- Stops a ratchet from turning backward, so that a hoist's load brake can hold. We build 3,000 hoists a year, with one pawl each.
- Origin: the pawl pin's axis. The ratchet's centre lies at x −83, y −52.
- Ratchet: 24 teeth, 7.6 mm wide, tips at radius 82, roots at 75, with radial flanks. The pawl meets a flank that lies along y = −52.
- Pin: 15.94 mm, with 8.0 mm between its shoulder and circlip.
- A spring leg presses toward the ratchet at x +6, y −25, with about 5 N.
- A fixed boss, about 18.5 mm across, stands at x +22, y −26.
- Worst load: lowering after the overload clutch has slipped puts 269 Nm on the ratchet, or 3.4 kN at the flank.
- Lifting, the ratchet runs past at 147 rpm: 59 teeth a second lift the tip by 7 mm, in oil.

A pawl that is struck 59 times a second needs a hard tip and eye over a tough core. Its outline is flat, so it is laser-cut from plate, case-hardened, and ground in the eye and on both faces. At 7.6 mm it is as thick as the ratchet and has 0.4 mm of end float on its pin.

The end face is square to the arm and lies flat on the tooth's radial flank. The flank's push passes 1 to 8 mm from the pin's axis, on the ratchet's side. So the load doesn't push the pawl out, but it can't be trusted to draw it in either: at a friction of 0.1, the flank resists with a lever of 0.1 × 52 = 5.2 mm, more than the push's mean of 4.5 mm. The spring has to seat the pawl fully before the flank bears on it. It does so as the ratchet turns back, when the pawl follows the next tooth's slope down to the root.

The arm's inner edge is hollowed about 30 mm from the pin. A straight edge would run into the tip of the next tooth; the hollow clears it by about 1 mm.

The eye is 28 mm across, which leaves 6 mm round the 16 mm bore. The pressure on the pin is 3,400 / (16 × 7.6) = 28 MPa.

CAD program (build123d, mm):

```python
"""Pawl. The pin's axis is z, measured from the hoist's chain plane, so the pawl lies at z 125.9 to 133.5."""

from math import hypot
from build123d import *

RATCHET = (125.9, 133.5)
RATCHET_ROOT = 75
RATCHET_FILLET = 0.6
PAWL_REACH = (83, 52)
PAWL_BACK = 6
PAWL_PIN_D = 16
PAWL_EYE_D = 28
CUT = Mode.SUBTRACT
ORIGIN = ((0, 0),)


def outline(points):
    """A polygon; a third number rounds that corner."""
    if sum(a[0] * b[1] - a[1] * b[0] for a, b in zip(points, [*points[1:], points[0]])) < 0:
        points = points[::-1]
    face = Face(Wire.make_polygon([p[:2] for p in points]))
    for x, y, radius in (p for p in points if len(p) == 3):
        face = face.fillet_2d(radius, [min(face.vertices(), key=lambda v: hypot(v.X - x, v.Y - y))])
    return Sketch([face])


def pad(sketch, start, end, mode=Mode.ADD, plane=Plane.XY):
    extrude(plane.offset(start) * sketch, end - start, dir=plane.z_dir, mode=mode)


def boss(d, start, end, places=ORIGIN, plane=Plane.XY, mode=Mode.ADD):
    with BuildSketch() as sketch:
        with Locations(*places):
            Circle(d / 2)
    pad(sketch.sketch, start, end, mode, plane)


def hole(d, start, end, places=ORIGIN, plane=Plane.XY):
    boss(d, start, end, places, plane, CUT)


tip_x, tip_y = RATCHET_ROOT - PAWL_REACH[0] + 0.05, 0.05 - PAWL_REACH[1]
with BuildPart() as part:
    pad(outline([(tip_x, tip_y, RATCHET_FILLET), (3, tip_y, 2), (PAWL_BACK, -36, 10), (PAWL_BACK, 0), (-9, 0), (-2.3, -30, 10)]), *RATCHET)
    boss(PAWL_EYE_D, *RATCHET)
    hole(PAWL_PIN_D, *RATCHET)

result = part.part
```
